- A removable cover for a doorway in the back of an indoor robot. One robot has two such doorways, for batteries and computer, and one cover should fit both. Two a year.
- Datum: the doorway's centre, on the flat outer face of the 1.9 mm aluminium shell.
- Doorway: 240 mm wide, 370 mm high, corner radius 15 mm.
- M4 nuts sit in the shell at the corners of a rectangle 265 mm wide and 395 mm high.
- Room: 310 mm wide and 446 mm high, between switches and a seam.
- Warm air must get out, but fingers must not get in.
- It's handled at every battery change, and is painted like the shell.

A flat cover that overlaps the doorway needs no hinge, frame or fold. I laser-cut it from 1.9 mm 5052 aluminium, like the shell, so gauge and paint match. At 290 × 420 mm it laps the opening by 25 mm all round, which hides the edge and leaves room for four 4.5 mm screw holes.

Air leaves through eighteen slots, 90 × 5 mm, in two columns of nine. Together they open about 80 cm². A finger can't pass 5 mm. The bars between them are 7 mm wide. The slots lie above the middle, centred 55 mm up, where warm air collects.

People hold this piece in their hands, so the outline and the slots are broken by 0.3 mm on both faces before painting. The corners have a 15 mm radius. Everything is symmetrical from left to right, and the screw pattern is the same for both doorways, so the two covers are interchangeable.

CAD program (CadQuery, mm):

```python
"""Service door. Its slots let out warm air."""

import cadquery as cq

SKIN = 1.9
EDGE = 0.3
CLEAR = {3: 3.4, 4: 4.5, 5: 5.5, 6: 6.6, 8: 9}  # clearance holes
DOOR_W, DOOR_H, DOOR_LAP, DOOR_R = 290, 420, 25, 15
VENT_L, VENT_W, VENT_PITCH, VENT_ROWS, VENT_X, VENT_UP = 90, 5, 12, 9, 54, 55


def both(size):
    return size, -size


def corners(width, length):
    return [(x, y) for x in both(width / 2) for y in both(length / 2)]


DOOR_HOLES = corners(DOOR_W - DOOR_LAP, DOOR_H - DOOR_LAP)

door = (
    cq.Workplane("XY")
    .box(DOOR_W, DOOR_H, SKIN, centered=(True, True, False))
    .edges("|Z")
    .fillet(DOOR_R)
    .faces(">Z")
    .workplane(origin=(0, VENT_UP, 0))
    .rarray(2 * VENT_X, VENT_PITCH, 2, VENT_ROWS)
    .slot2D(VENT_L, VENT_W)
    .cutThruAll()
    .faces("|Z")
    .edges()
    .chamfer(EDGE)
    .faces(">Z")
    .workplane(origin=(0, 0, 0))
    .pushPoints(DOOR_HOLES)
    .hole(CLEAR[4])
)

result = door
```
